A toy jet is packed without its tail fin, and the child pushes the fin on at home, by hand and for good. 100,000 a year.

Datum: front end of the slot in the tailplane's seat, at the seat's top face; x runs aft, z up.
- The slot is 18 mm long, 3.7 mm wide and 5 mm deep, right through soft foam.
- Below it the body has a socket from x = -1 to 19, also 3.7 mm wide, down to z = -9.7.
- The seat runs from x = -5 to 29.5 and is 7.2 mm wide between the tailplane's halves.
- Ahead of the seat the body's flat top is at z = -5.
- A rotor duct opens ahead of x = -20.7 and must stay clear.
- The fin must look like a swept jet fin, and stay in when the toy is turned over.
- It packs in a space of 70 x 45 x 10 mm.
- It should yield in a crash.

The fin only has to look right and survive crashes, so I mould it in bead foam, fused by steam and parted at its centre plane. The blade sweeps back about 48° and tapers from roughly 6 mm to 4.6 mm thick. It rises 27 mm above the seat.

A round fairing of 7 mm diameter runs along the root and fits between the tailplane's halves with 0.1 mm a side. The foot is stepped, to sit on the seat and on the body's top ahead of it. Its front is cut off at x = -20.5, just behind the duct.

The tab is 4 mm thick in the 3.7 mm slot, so the foam grips it. A barb at each end stands out 0.7 mm and hooks under the tailplane, 5 mm down, which holds the fin without glue. The tab's lower end is tapered both ways so that a child finds the slot, and it stops 0.2 mm short of the socket's floor.

The part in FreeCAD (millimetres):

```python
"""Fin. The brief's datum is at x = 112, y = 0, z = 51 here; x runs aft and z up, as there."""

import FreeCAD as App
import Part
from FreeCAD import Vector
import math

FOAM_DRAFT = 1.5
LINE_W, LINE_DEPTH = 1, 0.6
TAIL_SEAT = 46
FIN_SEAT = 51
FIN = [(TAIL_SEAT - 1, 89.5, 143.5, 3.1), (62, 108.5, 147.3, 2.7), (78.3, 126.5, 151, 2.3)]  # z, leading edge, trailing edge, half thickness
FIN_LINES = [[(126, 70), (148, 70)], [(139, 62.5), (146, 62.5)]]
BULLET = (93, 148.3, 3.5, 49.3)  # x0, x1, radius, height
FIN_ROOT = (107, 141.5, 7.2)  # the tailplane's seat under the fin: x0, x1, width
FIN_TAB = (112, 130, 4, 41.5)  # x0, x1, thickness, lower end
FIN_BARB = 0.7


def spline(points, ways, knots):
    """A smooth cubic edge through points at the given knots; ways are its derivatives at the two ends."""
    n = len(points) - 1
    gaps = [0, *(b - a for a, b in zip(knots, knots[1:])), 0]
    rest, ratios = [points[0] + ways[0] * (gaps[1] / 3)], [0]
    for i in range(1, n):
        p, q, r, s = gaps[i - 1:i + 3]
        before, after = r * r / (p + q + r), q * q / (q + r + s)
        pivot = r * (p + q) / (p + q + r) + q * (r + s) / (q + r + s) - before * ratios[-1]
        rest.append((points[i] * (q + r) - rest[-1] * before) * (1 / pivot))
        ratios.append(after / pivot)
    poles = [points[-1] - ways[1] * (gaps[n] / 3)]
    for v, ratio in zip(rest[::-1], ratios[::-1]):
        poles = [v - poles[0] * ratio, *poles]
    curve = Part.BSplineCurve()
    curve.buildFromPolesMultsKnots([points[0], *poles, points[-1]], [4] + [1] * (n - 1) + [4], knots, False, 3)
    return curve.toShape()


def section(x, y0, y1, z0, z1, n, mid, slope):
    """The outline across X: y0 to y1 wide at height mid, z0 to z1 high, of fullness n; both halves lean in by slope."""
    y, half, edges = (y0 + y1) / 2, (y1 - y0) / 2, []
    for high, power in zip((z1 - mid, z0 - mid), n):
        lean = min(slope * abs(high), 0.6 * half)
        turns = [k * math.pi / 400 for k in range(401)]
        rise = [abs(math.sin(t)) ** (2 / power) if 0 < k < 400 else 0 for k, t in enumerate(turns)]
        fine = [Vector(x, y + (half - lean * r) * math.copysign(abs(math.cos(t)) ** (2 / power), math.cos(t)), mid + high * r) for t, r in zip(turns, rise)]
        run = [0]
        for a, b in zip(fine, fine[1:]):
            run.append(run[-1] + (b - a).Length)
        steps = [run[-1] * (k / 12 + (1 - math.cos(math.pi * k / 12))) / 3 for k in range(13)]
        spots = [(max(i for i, r in enumerate(run) if r <= s), s) for s in steps[1:-1]]
        points = [fine[0], *(fine[i] + (fine[i + 1] - fine[i]) * ((s - run[i]) / (run[i + 1] - run[i])) for i, s in spots), fine[-1]]
        ways = [Vector(0, -lean, way * high).normalize() * run[-1] for way in (1, -1)]
        edges.append(spline(points, ways, [s / run[-1] for s in steps]))
    return Part.Wire(edges)


def rounded_end(row, depth, edge):
    """Rows that close a body over depth, with an edge radius; edge is its size across and in height."""
    x, y0, y1, z0, z1, n, mid = row
    return [(x - depth * (1 - math.sqrt(1 - f * f)), y0 + edge[0] * (1 - f), y1 - edge[0] * (1 - f), z0 + edge[1] * (1 - f), z1 - edge[1] * (1 - f), n, mid) for f in (1, 0.95, 0.85, 0.7, 0.5, 0.25)]


def even(rows, count):
    """Rows at even steps, on curves that pass through the given ones and never overshoot them."""
    flat = [(*r[:5], *r[5], r[6]) for r in rows]
    steps = [math.hypot(b[0] - a[0], max(abs(v - u) for u, v in zip(a[1:5], b[1:5]))) for a, b in zip(flat, flat[1:])]
    rates = [[(v - u) / h for u, v in zip(a, b)] for a, b, h in zip(flat, flat[1:], steps)]
    slopes = [rates[0], *([2 * p * q / (p + q) if p * q > 0 else 0 for p, q in zip(a, b)] for a, b in zip(rates, rates[1:])), rates[-1]]
    out = []
    for i in range(count):
        s, k = i * sum(steps) / (count - 1), 0
        while k < len(steps) - 1 and s > steps[k]:
            s, k = s - steps[k], k + 1
        t, h = s / steps[k], steps[k]
        r = [(1 + 2 * t) * (1 - t) ** 2 * a + t * (1 - t) ** 2 * h * p + t * t * (3 - 2 * t) * b + t * t * (t - 1) * h * q for a, b, p, q in zip(flat[k], flat[k + 1], slopes[k], slopes[k + 1])]
        out.append((*r[:5], (r[5], r[6]), r[7]))
    return out


def sculpt(rows, count, tip):
    """A smooth solid along X through rows (x, y0, y1, z0, z1, fullness, widest line); tip: (depth, (across, height)) rounds its far end."""
    a, b = rows[-2:]
    back = lambda by: [v + (u - v) * by / (b[0] - a[0]) for u, v in zip(a[:5], b[:5])]
    ends = [(e[0], *(s + v - w for s, v, w in zip(back(b[0] - e[0])[1:], e[1:5], b[1:5])), *b[5:]) for e in rounded_end(b, *tip)]
    rows = [*rows[:-1], (*back(tip[0] + 2), *b[5:]), *ends]
    wires = [section(*r, math.tan(math.radians(2 * FOAM_DRAFT))) for r in even(rows, count)]
    return Part.makeLoft(wires, True, False, False, 8)


def both_sides(half):
    return [(-a, b) for a, b in half[:0:-1]] + list(half)


def along_x(points, x0, x1):
    """A section of (y, z) points drawn along X."""
    wire = Part.makePolygon([Vector(x0, y, z) for y, z in points + points[:1]])
    return Part.Face(wire).extrude(Vector(x1 - x0, 0, 0))


def along_y(points, y0, y1):
    """A section of (x, z) points drawn along Y."""
    wire = Part.makePolygon([Vector(x, y0, z) for x, z in points + points[:1]])
    return Part.Face(wire).extrude(Vector(0, y1 - y0, 0))


def fin_tab():
    """A barb at each end hooks under the tailplane; the lower end is tapered to find the slot."""
    x0, x1, thick, low = FIN_TAB
    hook = TAIL_SEAT - 0.05
    end = [(0, FIN_SEAT + 1), (0, hook), (FIN_BARB, hook), (FIN_BARB, hook - 1), (-FIN_BARB, low)]
    side = along_y([(x1 + out, z) for out, z in end] + [(x0 - out, z) for out, z in end[::-1]], -thick, thick)
    return side.common(along_x(both_sides([(0, low - 1), (thick / 2 - 0.6, low - 1), (thick / 2, low + 1.5), (thick / 2, FIN_SEAT + 2)]), x0 - 2, x1 + 2))


x0, x1, radius, height = BULLET
upright = App.Placement(Vector(0, 0, 0), App.Rotation(Vector(0, 0, 1), Vector(1, 0, 0), Vector(0, 1, 0), "ZXY"))
blade = sculpt([(z, le, te, -t, t, (3, 3), 0) for z, le, te, t in FIN], 30, (4, (4, 1.3)))
blade = blade.transformed(upright.toMatrix())

profile = [(0, x0), (radius - 0.6, x0), (radius, x0 + 20), (radius, x1), (0, x1), (0, x0)]
bullet = Part.Face(Part.makePolygon([Vector(x, 0, height - r) for r, x in profile]))
bullet = bullet.revolve(Vector(0, 0, height), Vector(1, 0, 0), 360)
rims = [e for e in bullet.Edges if isinstance(e.Curve, Part.Circle) and min(abs(e.CenterOfMass.x - x0), abs(e.CenterOfMass.x - x1)) < 0.01]
bullet = bullet.makeFillet(2.5, rims)

fin = blade
for (start, z), (stop, _) in FIN_LINES:
    groove = Part.makeBox(stop - start, 4, LINE_W, Vector(start, -5, z - LINE_W / 2))
    groove = groove.cut(blade.translated(Vector(0, LINE_DEPTH, 0)))
    fin = fin.cut(groove).cut(groove.mirror(Vector(0, 0, 0), Vector(0, 1, 0)))
fin = fin.fuse(bullet)
fin = fin.cut(Part.makeBox(FIN_ROOT[1] - FIN_ROOT[0], 20, FIN_SEAT - 40, Vector(FIN_ROOT[0], -10, 40)))
fin = fin.cut(Part.makeBox(80, 20, TAIL_SEAT - 40, Vector(80, -10, 40)))
fin = fin.cut(Part.makeBox(x0 - 1.5 - 80, 20, 20, Vector(80, -10, 40)))
fin = fin.fuse(fin_tab()).removeSplitter()

result = fin
Part.show(result)
```
